Two of these beams carry the chassis of a 2-tonne lifting vehicle lengthwise. Positions run from the beam's middle, heights from the floor. The frame may reach down to 20 mm, the deck lies at 247, and the end plates' inner faces are at ±1,237. Cross plates 10 mm thick and about as high cross it at ±710 and ±880. Strips 6 mm thick lie flush in its top at 0 to ±25, ±690 to ±735 and ±1,198 to the ends.

At ±1,045 a wheel drive's base is held by M10 screws, ±122 to either side, at heights 40, 112 and 184. Its 115 mm round reducer passes through at height 105 and moves 9 up and 1.5 down. Trays with edges up to 78 high hang on M8 screws at ±152 and ±562, height 62; cables cross above them. Each wheel motor's two cables, 11 and 6 mm thick, cross the beam at ±780 and ±762, height 205. Lift posts press down with 4.9 kN at ±805, and the wheels hold up at ±1,045. The need is 80 a year.

The beam is a flat plate with many openings, so I laser-cut it from 20 mm S355, 2,474 x 227 mm. The thickness gives an M10 thread two diameters of depth.

The cross plates halve into it: slots 10.4 wide run from the top down to height 131. The worst slot is at 710, where 111 mm of height remains. The posts' load gives 4,905 x 240 = 1.18 million N mm there, over 20 x 111² / 6 = 41,070 mm³, or 29 MPa.

The reducer's window is 130 wide and runs from 37 to 173, which leaves 1.5 mm above the reducer at full rise and 9 below at full droop. Two cable windows of 240 x 118 on each half start at 90, above the trays. A smaller window at 745 to 850, from height 140 to 222, passes the wheel motor's cables. Shallow notches take the strips with 0.4 mm of play a side. The threads are drilled and tapped after the frame is welded, so that weld shrinkage doesn't shift them.

The part in CadQuery (millimetres):

```python
"""Long beam."""

import cadquery as cq

LENGTH = 2500
DECK_TOP = 250
CLEARANCE = 20
SHEET = 3
WHEELBASE = 2090
WHEEL_R = 105
END = LENGTH / 2
FRAME_TOP = DECK_TOP - SHEET
AXLE_Y = WHEELBASE / 2
BEAM_T = 20
PLATE_T = 10
STRIP_T = 6
SLOT_PLAY = 0.4
WHEEL_PLATE_Y = 880
HATCH_PLATE_Y = 710
HALVING_Z = 131
WINDOW_R = 15
END_LEDGE_Y, HATCH_LEDGE_Y, SEAM_LEDGE_W = 1198, (690, 735), 50
TRAY_Y = 357
TRAY_SCREW_Y = 205
TRAY_SCREW_Z = 62
STRIP_Z = FRAME_TOP - STRIP_T
BEAM_END = END - SHEET - PLATE_T
BEAM_WINDOWS = [(60, 300, 90, 208), (400, 640, 90, 208), (745, 850, 140, 222), (AXLE_Y - 65, AXLE_Y + 65, 37, 173)]
RAIL_UP = 7
RAIL_L = 180
BASE_SCREW_Y = 122
BASE_SCREWS = [(RAIL_UP + k * (RAIL_L / 2 - 18), s * BASE_SCREW_Y) for s in (1, -1) for k in (-1, 0, 1)]


def area(x0, x1, y0, y1):
    return cq.Workplane("XY").center((x0 + x1) / 2, (y0 + y1) / 2).rect(x1 - x0, y1 - y0).extrude(BEAM_T)


def cut_pair(body, tool):
    return body.cut(tool).cut(tool.mirror("YZ"))


BASE_TAPS = [(s * AXLE_Y + y, WHEEL_R + x) for s in (1, -1) for x, y in BASE_SCREWS]
TRAY_TAPS = [(s * TRAY_Y + k * TRAY_SCREW_Y, TRAY_SCREW_Z) for s in (1, -1) for k in (1, -1)]

beam = area(-BEAM_END, BEAM_END, CLEARANCE, FRAME_TOP)
for y0, y1 in ((END_LEDGE_Y - SLOT_PLAY, BEAM_END), (HATCH_LEDGE_Y[0] - SLOT_PLAY, HATCH_LEDGE_Y[1] + SLOT_PLAY), (0, SEAM_LEDGE_W / 2 + SLOT_PLAY)):
    beam = cut_pair(beam, area(y0, y1, STRIP_Z, FRAME_TOP))
for y in (WHEEL_PLATE_Y, HATCH_PLATE_Y):
    beam = cut_pair(beam, area(y - (PLATE_T + SLOT_PLAY) / 2, y + (PLATE_T + SLOT_PLAY) / 2, HALVING_Z, FRAME_TOP))
for window in BEAM_WINDOWS:
    beam = cut_pair(beam, area(*window).edges("|Z").fillet(WINDOW_R))

beam = beam.cut(cq.Workplane("XY").pushPoints(BASE_TAPS).circle(10 / 2).extrude(BEAM_T))
beam = beam.cut(cq.Workplane("XY").pushPoints(TRAY_TAPS).circle(8 / 2).extrude(BEAM_T))

result = beam
```
